This part earths the laminated core of a 112.5 kVA dry-type transformer by joining its upper yoke, at one place, to the front clamp. Measured from the yoke's top edge and front face, it enters from above between two bared 0.3 mm sheets, 13 mm behind the face and centred 47.5 mm from the yoke's left end, seen from the front, where a 45° mitre runs down and inward from the top corner and shifts by up to 6 mm either way between books. On the same centreline, the clamp's bare flange lies 20 mm above the edge, with an 11 mm hole 47 mm in front of the face and its front edge at 82 mm; no sheet may be cut, the clamps squeeze the joint, current flows only if insulation fails, and 600 are needed a year for dry rooms up to 40 °C.

The strip has to touch the core over a broad area without cutting a sheet, then reach a bolt on the clamp. It is ETP copper, cut flat, bent once and tinned, so that both contacts stay clean.

- **Thickness:** the sheets must bow round whatever lies between them, so it is only 0.5 mm thick. A width of 40 mm gives 20 mm² of copper.
- **Tongue:** it goes 40 mm deep on the centreline and touches about 1,590 mm² of steel on each side. Its end is cut at 45° to follow the mitre. A square end at that depth would cross the joint, which is only 27.5 mm down at the strip's outer edge. The slanted end stays 7.5 mm above the mitre, or 1.5 mm where the book is shifted by 6 mm.
- **Clamp end:** the strip rises 20 mm and turns forward, so it lies flat on the flange. An 11 mm hole takes the M10 bolt, and the strip ends 17 mm beyond its centre.

The model, in build123d:

```python
"""Core earth strip. Pushed down between the upper yoke's sheets before they are clamped, and bolted on top of the front clamp. Origin: where it leaves the yoke."""

from build123d import *

LEG_W = 95
WINDOW_H = 430
LINER_T = 2
CLAMP_H = 90
CLAMP_SETBACK = 25
FLANGE_HOLE_OUT = 45
EARTH_STRIP_W, EARTH_STRIP_T, EARTH_STRIP_R, EARTH_STRIP_END = 40, 0.5, 1.5, 17  # 20 mm2 of tinned copper
EARTH_STRIP_IN = 13
EARTH_STRIP_LAP = 40
CORE_H = WINDOW_H + 2 * LEG_W
CLAMP_SPAN = WINDOW_H + 2 * CLAMP_SETBACK + CLAMP_H
YOKE_INSET = (CLAMP_SPAN + CLAMP_H - CORE_H) / 2  # from the clamps' outer flanges
BAR_CORNER_R = 3
CLEARANCE = {6: 6.6, 8: 9, 10: 11, 12: 13.5}


def bent_section(middle, thickness, radius=None):
    """The section of a bent sheet or bar, from the corners of its middle line and its inside radius."""
    with BuildSketch() as section:
        with BuildLine():
            FilletPolyline(*middle, radius=(radius or thickness) + thickness / 2)
        trace(line_width=thickness)
    return section.sketch


def make_bar(middle, width, thickness, radius):
    """A flat bar bent along the (y, z) corners of its middle line."""
    with BuildPart() as bar:
        with BuildSketch(Plane.YZ):
            add(bent_section(middle, thickness, radius))
        extrude(amount=width / 2, both=True)
    return bar.part


def earth_strip_tongue():
    """What lies between the sheets, from the yoke's edge inward. Its end follows the yoke's mitre."""
    half = EARTH_STRIP_W / 2
    with BuildSketch() as tongue:
        Polygon((-half, 0), (half, 0), (half, EARTH_STRIP_LAP + half), (-half, EARTH_STRIP_LAP - half), align=None)
        fillet(tongue.vertices().sort_by(Axis.Y)[2:], BAR_CORNER_R)
    return tongue.sketch


level, bolt = YOKE_INSET + EARTH_STRIP_T / 2, EARTH_STRIP_IN + LINER_T + FLANGE_HOLE_OUT
with BuildPart() as strip:
    add(make_bar([(0, 0), (0, level), (-bolt - EARTH_STRIP_END, level)], EARTH_STRIP_W, EARTH_STRIP_T, EARTH_STRIP_R))
    with BuildSketch(Plane.XZ.reverse()):
        add(earth_strip_tongue())
    extrude(amount=EARTH_STRIP_T / 2, both=True)
    fillet(strip.edges().filter_by(Axis.Z).group_by(Axis.Y)[0], BAR_CORNER_R)
    with Locations((0, -bolt)):
        Hole(CLEARANCE[10] / 2)

result = strip.part
```
